Service people reach the computer inside a console's pedestal from behind. Design the panel that closes this opening; it comes off with a screwdriver or key.

Measure x from the pedestal's middle and z from the ground. The opening is 277 mm wide between two flanges, which are flat out to x = ±164. The pedestal stands from z = 70 to 1020. Weld nuts M4 sit in the flanges at x = ±148.5, at z = 150, 545 and 940; expect them to be up to half a millimetre out.

Two cables of 8 mm and one of 5 mm leave to the rear near x = 50, z = 130, with their plugs on. A rubber strip will protect them from the sheet's edge. Thirty a year.

The panel lies outside on the flanges, so it lifts straight off once six screws are out. It is 2 mm DC01, laser-cut and flat, with 4 mm corners.

At 317 mm wide it laps each flange by 20 mm and leaves 10 mm of sheet outside the screws' centres. Its height of 950 mm matches the pedestal's.

The holes are 5.5 mm for M4 screws. That gives 0.75 mm of play in every direction, more than the nuts' error, and a button head of 7.6 mm still covers the hole.

For the cables there is a window of 88 x 72 mm centred at x = 50, z = 130. It lets plugs through, and its 15 mm corners allow the rubber strip to follow the edge without kinking.

The model, in OpenSCAD:

```openscad
// Pedestal back.

$fn = 96;

CABLE_WINDOW = [88, 72, 15];  // width, height, corner radius
SHEET = 2;
PEDESTAL_Z = [70, 1020];
PEDESTAL_GAP = 277;
BACK_SCREWS_Z = [150, 545, 940];
BACK_WINDOW_AT = [50, 130];

function row(pitch, count, centre = 0) =
    [for (k = [0 : count - 1]) centre + pitch * (k - (count - 1) / 2)];

// A rounded rectangle between two pairs of limits.
module window(x, y, radius = 4) {
    translate([x[0] + radius, y[0] + radius])
        offset(r = radius)
            square([x[1] - x[0] - 2 * radius, y[1] - y[0] - 2 * radius]);
}

// A rounded rectangle of this width, height and radius.
module opening(size, centre) {
    window(row(size[0], 2, centre[0]), row(size[1], 2, centre[1]), size[2]);
}

BACK_SCREWS = [for (x = row(PEDESTAL_GAP + 20, 2), z = BACK_SCREWS_Z) [x, z]];

translate([0, SHEET, 0])
    rotate([90, 0, 0])
        linear_extrude(SHEET)
            difference() {
                window(row(PEDESTAL_GAP + 40, 2), PEDESTAL_Z);
                opening(CABLE_WINDOW, BACK_WINDOW_AT);  // the cables leave to the rear here
                for (p = BACK_SCREWS)
                    translate(p)
                        circle(d = 5.5);
            }
```
